One part must hold a small motor square to a rotor shaft in a toy quadcopter. Datum: where the two axes cross; z up the shaft, x away from the motor. The motor is 7 mm across, 20 long, with its face at x = −9.7. Its pinion, 4.38 mm across, fills x = −8.7 to −5.7. A crown gear of 8 mm radius turns below, teeth up to z = −1.4, hub to −1. Two bronze bushes, 4 mm across and 2 long, carry the shaft; their flanges' shoulders lie at z = −0.45 and 8.45. A 5.9 mm hole at z = 8 can steady the top. Two posts, bored for 1.2 mm tapping screws, end at z = −0.45, 9.8 mm from the shaft at 115° and −90° from +x; a wall stands at radius 11.4. In one place a second unit lies inverted, motor axes 9 mm apart, its posts meeting the opposite face. Thrust 0.36 N, torque up to 4.2 mN·m. Make 200,000 a year.

The mesh depends on how well the two bores line up, so both are formed in one PA6 moulding. A slide forms the motor seat.

- **Tube:** 8.9 mm long, with a 3.92 mm bore that grips the 4 mm bushes. Set at its ends, they hold the shaft as far apart as they can.
- **Sleeve:** 8.6 mm outside, so two units 9 mm apart still clear by 0.4 mm. It starts 8.9 mm from the shaft, just outside the gear. Four ribs at 6.9 mm grip the 7 mm can and give more easily than a full bore. Windows above and below let heat out.
- **Mouth:** 4.7 mm, so the motor goes in with its pinion already on.
- **Plate:** 1.35 mm thick, with an opening where the pinion reaches the gear. A wall round the opening restores stiffness.
- **Ears:** two, each with a rib and a 1.4 mm screw hole. They end 11.1 mm from the shaft, clear of the wall.

The part in CadQuery (millimetres):

```python
"""Motor carrier."""

import math
import cadquery as cq

PIN_DRAFT = 0.6
RIB = 0.9
TINY_CLEAR = 1.4
TINY_BOSS = 2.6
BUSH_SEAT = 3.92
TUBE_D, TUBE_Z, PLATE_TOP, EAR_R, EAR_RIB_TOP, PINION_WALL_TOP = 5.8, (-0.45, 8.45), 0.9, 9.8, 2.4, 2.8
EAR_ANGLES = (115, -90)  # unlike, so that where two units are stacked, the upper one's posts pass the ears of the inverted lower one
SLEEVE_D, SLEEVE_X, SLEEVE_BORE, SLEEVE_GRIP, SLEEVE_MOUTH = 8.6, (8.9, 22), 7.2, 6.9, 4.7
MOTOR_X = 9.7
EARS = [(EAR_R * math.cos(math.radians(angle)), EAR_R * math.sin(math.radians(angle))) for angle in EAR_ANGLES]


def peg(d, z0, z1):
    """A round post of diameter d from z0 to z1."""
    return cq.Workplane("XY").workplane(offset=z0).circle(d / 2).extrude(z1 - z0)


def pad(x, y, radius, z0, z1):
    """A rounded block, x by y, from z0 to z1."""
    return (
        cq.Workplane("XY")
        .workplane(offset=z0)
        .box(x, y, z1 - z0, centered=(True, True, False))
        .edges("|Z")
        .fillet(radius)
    )


def slot(length, width, z0, z1):
    return cq.Workplane("XY").workplane(offset=z0).slot2D(length, width).extrude(z1 - z0)


def turned(points, half=180):
    """The profile (radius, height) turned about Z to both sides of +X."""
    return (
        cq.Workplane("XZ")
        .polyline(points)
        .close()
        .revolve(2 * half, (0, 0, 0), (0, 1, 0))
        .rotate((0, 0, 0), (0, 0, 1), -half)
    )


def motor_seat(length=0.0):
    """The room for the motor between four gripping ribs, and the mouth for its pinion; it points to +Z."""
    bore, grip, rear = SLEEVE_BORE / 2, SLEEVE_GRIP / 2, SLEEVE_X[1]
    seat = peg(SLEEVE_BORE, MOTOR_X, rear + length + 0.1)
    rib = turned([(grip, MOTOR_X), (bore + 1, MOTOR_X), (bore + 1, rear - 0.2), (bore, rear - 0.2), (grip, rear - 1)], 9)
    for angle in (45, 135, 225, 315):
        seat = seat.cut(rib.rotate((0, 0, 0), (0, 0, 1), angle))
    return seat.union(peg(SLEEVE_MOUTH, SLEEVE_X[0] - 0.3, MOTOR_X + 1))


def along_arm(part):
    """Turns +Z to point from the rotor's axis toward the motor."""
    return part.rotate((0, 0, 0), (0, 1, 0), -90)


(bottom, top), r, (front, rear) = TUBE_Z, SLEEVE_D / 2, SLEEVE_X

# plate with two ears
carrier = (
    cq.Workplane("XY", origin=(-MOTOR_X / 2, 0, bottom))
    .rect(MOTOR_X, SLEEVE_MOUTH + 2.3)
    .extrude(PLATE_TOP - bottom)
)
ear = slot(EAR_R + TINY_BOSS, TINY_BOSS, bottom, PLATE_TOP)
ear = ear.union(slot(EAR_R - TINY_BOSS - 0.6, RIB, PLATE_TOP, EAR_RIB_TOP))  # a rib to each ear
for angle in EAR_ANGLES:
    carrier = carrier.union(ear.translate((EAR_R / 2, 0, 0)).rotate((0, 0, 0), (0, 0, 1), angle))

# wall round the pinion
carrier = carrier.union(
    pad(MOTOR_X - 1.6, SLEEVE_MOUTH + 2.3, 1.2, 0.5, PINION_WALL_TOP).translate((-(MOTOR_X + 1.6) / 2, 0, 0))
)

tube_r = (TUBE_D - 0.1) / 2
tube = cq.Solid.makeCone(
    tube_r + (top - bottom) * math.tan(math.radians(PIN_DRAFT)), tube_r, top - bottom, cq.Vector(0, 0, bottom)
)
carrier = carrier.union(cq.Workplane(obj=tube))
carrier = carrier.cut(
    pad(front - 3.8 + 0.4, SLEEVE_MOUTH + 0.5, 0.4, -1, 4).translate((-(front + 3.8) / 2, 0, 0))
)

carrier = carrier.union(
    along_arm(turned([(0, front - 0.1), (r, front + 0.1), (r, rear - 0.1), (0, rear + 0.1)]))
)
carrier = carrier.cut(along_arm(motor_seat(1)))
carrier = carrier.cut(slot(8, 3, -r - 1, r + 1).translate((-(front + rear) / 2 - 0.4, 0, 0)))  # cooling windows

seat = BUSH_SEAT / 2
carrier = carrier.cut(
    turned([(0, bottom), (seat + 0.15, bottom), (seat, bottom + 0.3), (seat, top - 0.3), (seat + 0.15, top), (0, top)])
)
carrier = carrier.cut(
    cq.Workplane("XY").workplane(offset=-1.5).pushPoints(EARS).circle(TINY_CLEAR / 2).extrude(3)
)

result = carrier
```
